Please design the piece that presses two bare conductors into a base with 7.2 mm radius grooves. Measure from the bolt axis, x = 0, and the groove floors, z = 0.

The conductors lie at x = ±12.35 mm and measure 7.4 to 13.4 mm, in any pairing. Each must get about half of the bolt's 10.5 kN. Allow 16° of lean either way while the 9.525 mm bolt stays upright. A flat washer, 25.4 mm across, presses from above; keep its underside below z = 31 mm.

The base is 38.1 mm long. Its walls, inner faces at x = ±19.55 mm, rise to z = 12.8 mm; its central ridge is 11.1 mm wide and 7.2 mm high. The piece must not turn. Empty, the gap over each floor must close below 7 mm.

It works outdoors and shares the current. Mass limit 35 g; 100,000 a year.

Unequal conductors decide the shape. The top is a 17 mm radius crown that rolls under the flat washer, and the bolt passes through a slot 18.5 mm across the clamp and 10 mm wide. Together they allow 16.7° of lean.

Bending at the crown is 5.25 kN × 12.35 mm = 64.8 N m. Beside the slot, 28.1 mm of metal 8.6 mm thick sees 187 MPa, or about 213 MPa when leaning. Extruded 6061-T6 yields at 240 or more and keeps the piece near 26 g.

Below, each seat peaks at x = 12.35 mm, so equal conductors push straight up. A channel 13.9 mm wide at its mouth clears the ridge. The wings end in round tips 0.9 mm inside each wall, so the walls stop the cap from turning, though only 1.2 mm overlaps on two 13.4 mm conductors.

It is sawn to 38.1 mm and the slot milled from the crown side. A conductive conversion coat finishes it.

The model, in build123d:

```python
"""Cap."""

from math import asin, degrees, radians, sin
from build123d import *

LENGTH = 38.1  # along the conductors
WIDTH = 43.7
WALL = 2.3
GROOVE_R = 7.2
CORNER_R = WALL + GROOVE_R
GROOVE_X = WIDTH / 2 - CORNER_R
CROWN_R, CROWN_ANGLE = 17, 25
FLANK_R, FLANK_ANGLE = 22.5, 43
TIP_R = 1.1
SEAT_R = GROOVE_R
INNER_SEAT_R, INNER_SEAT_ANGLE = 14, 17
LIP_R, LIP_ANGLE = 1, 126
CROWN_THICKNESS = 8.6
CHANNEL_SIDE = 4.2  # straight from the lip up to the corner
CHANNEL_CORNER_R = 1.6
ROOF_WIDTH, ROOF_BULGE, ROOF_EDGE_R = 10.6, 0.8, 2.5
SLOT_LENGTH, SLOT_WIDTH = 18.5, 10  # lets the cap rock on unequal conductors
SLOT_DEPTH = 9.8  # ends where the channel is widest
CROWN_END, FLANK_END = radians(CROWN_ANGLE), radians(CROWN_ANGLE + FLANK_ANGLE)
TIP_X = (CROWN_R - FLANK_R) * sin(CROWN_END) + (FLANK_R - TIP_R) * sin(FLANK_END)
SEAT_ANGLE = degrees(asin((TIP_X - GROOVE_X) / (SEAT_R + TIP_R)))
TIP_ANGLE = 180 - CROWN_ANGLE - FLANK_ANGLE + SEAT_ANGLE


def cap_section():
    """The extruded arch, hanging from its crown at the origin."""
    with BuildSketch() as section:
        with BuildLine():
            crown = JernArc((0, 0), (1, 0), CROWN_R, -CROWN_ANGLE)
            flank = JernArc(crown @ 1, crown % 1, FLANK_R, -FLANK_ANGLE)
            tip = JernArc(flank @ 1, flank % 1, TIP_R, -TIP_ANGLE)
            seat = JernArc(tip @ 1, tip % 1, SEAT_R, SEAT_ANGLE)
            inner_seat = JernArc(seat @ 1, seat % 1, INNER_SEAT_R, INNER_SEAT_ANGLE)
            lip = JernArc(inner_seat @ 1, inner_seat % 1, LIP_R, -LIP_ANGLE)
            side = Line(lip @ 1, lip @ 1 + (lip % 1) * CHANNEL_SIDE)
            roof = TangentArc((0, -CROWN_THICKNESS), (ROOF_WIDTH / 2, ROOF_BULGE - CROWN_THICKNESS), tangent=(1, 0))
            Line(side @ 1, roof @ 1)
            Line(roof @ 0, crown @ 0)
        make_face()
        fillet(section.vertices().sort_by_distance(side @ 1)[0], CHANNEL_CORNER_R)
        fillet(section.vertices().sort_by_distance(roof @ 1)[0], ROOF_EDGE_R)
        mirror(about=Plane.YZ)
    return section.sketch


with BuildPart() as cap:
    with BuildSketch(Plane.XZ):
        add(cap_section())
    extrude(amount=LENGTH / 2, both=True)
    with BuildSketch():
        SlotOverall(SLOT_LENGTH, SLOT_WIDTH)
    extrude(amount=-SLOT_DEPTH, mode=Mode.SUBTRACT)

result = cap.part
```
